- Piston of a double-acting gripper cylinder: bore 40, stroke 5.25, air to 0.6 MPa. That is 754 N down and 686 N up.
- Datum: the cylinder floor, with the piston at its lower stop.
- A fixed guide, 18 across, rises 6 from the floor round the stem. The piston stops on its top.
- Stem: 11.95 across, ending at z = 8.5 in a boss 9.2 across and 0.75 high, with an O-ring of 9 x 1 round the boss. A low-head M5 x 12 bolt from above holds the piston to it.
- The upper stop is a flat cap at z = 15.75, with a pocket 10 across and 4 deep for the bolt's head.
- Air must reach the whole face at both stops.
- It carries an O-ring 36 x 2 and a split rubber magnet ring, 39.5 / 34.5 x 2, for outside switches.
- 1,500 a year; lubricated for life.

The guide stands 6 mm up from the floor, so the piston is hollow below: a recess 19 mm across and 5.5 deep fits over it. The piston therefore stops with its rim 0.5 mm off the floor, and air gets under it at once. On top, an 18 mm boss, 0.5 high, does the same at the cap.

Above the recess a 12 mm seat, 2.5 deep, centres the piston on the stem, and 2 mm of web lies under the bolt's head. Closing pulls 686 N through that web. Sheared round the 8.5 mm head, it sees about 13 MPa.

The rim is 39.9 mm across. It carries the magnet's groove low down and the seal's groove above it, 36.5 mm at its floor, which squeezes the 2 mm cord by 12.5%.

I turn it from 6061-T6, with rim, grooves and stem seat in one chucking so that they run true. The rim stays bare; the bore it touches is hard anodised.

The part in OpenSCAD (millimetres):

```openscad
// Piston. z = 0 is its underside, 0.5 above the cylinder floor at the lower stop.
// BORE_FLOOR and GUIDE_TOP count from the underside of the gripper's body.

$fn = 96;

LEAD_IN = 0.3;  // chamfers at bores and pilots
BORE_D = 40;
ROD_D = 12;
PISTON_PLAY = 0.1;
BORE_FLOOR = 20;
END_GAP = 0.5;  // air reaches the piston's face through the gap at either stop
GUIDE_D = 18;
GUIDE_TOP = 26;
PISTON_RECESS_D = GUIDE_D + 1;
PISTON_RECESS = GUIDE_TOP - BORE_FLOOR - END_GAP;
STEM_SEAT = 2.5;
PISTON_WEB = 2;
STOP_D = 18;
PISTON_H = PISTON_RECESS + STEM_SEAT + PISTON_WEB;
MAGNET_Z = 0.8;
MAGNET_H = 2;
MAGNET_ID = 34.5;
PISTON_GROOVE_Z = 3.8;
PISTON_GROOVE_W = 2.5;
PISTON_GROOVE_D = 36.5;  // 12.5% squeeze
M5_CLEAR = 5.5;

r = (BORE_D - PISTON_PLAY) / 2;
seat = PISTON_RECESS + STEM_SEAT;
top = PISTON_H - END_GAP;

// Half section of a groove between two diameters, upward from z.
module ring_groove(d0, d1, z, width) {
    translate([d0 / 2, z])
        square([(d1 - d0) / 2, width]);
}

rotate_extrude()
    difference() {
        polygon([
            [M5_CLEAR / 2, seat],
            [ROD_D / 2, seat],
            [ROD_D / 2, PISTON_RECESS + LEAD_IN],
            [ROD_D / 2 + LEAD_IN, PISTON_RECESS],
            [PISTON_RECESS_D / 2, PISTON_RECESS],
            [PISTON_RECESS_D / 2, LEAD_IN],
            [PISTON_RECESS_D / 2 + LEAD_IN, 0],
            [r - LEAD_IN, 0],
            [r, LEAD_IN],
            [r, top - LEAD_IN],
            [r - LEAD_IN, top],
            [STOP_D / 2, top],
            [STOP_D / 2, PISTON_H],
            [M5_CLEAR / 2, PISTON_H]
        ]);
        ring_groove(MAGNET_ID, BORE_D, MAGNET_Z, MAGNET_H);
        ring_groove(PISTON_GROOVE_D, BORE_D, PISTON_GROOVE_Z, PISTON_GROOVE_W);
    }
```
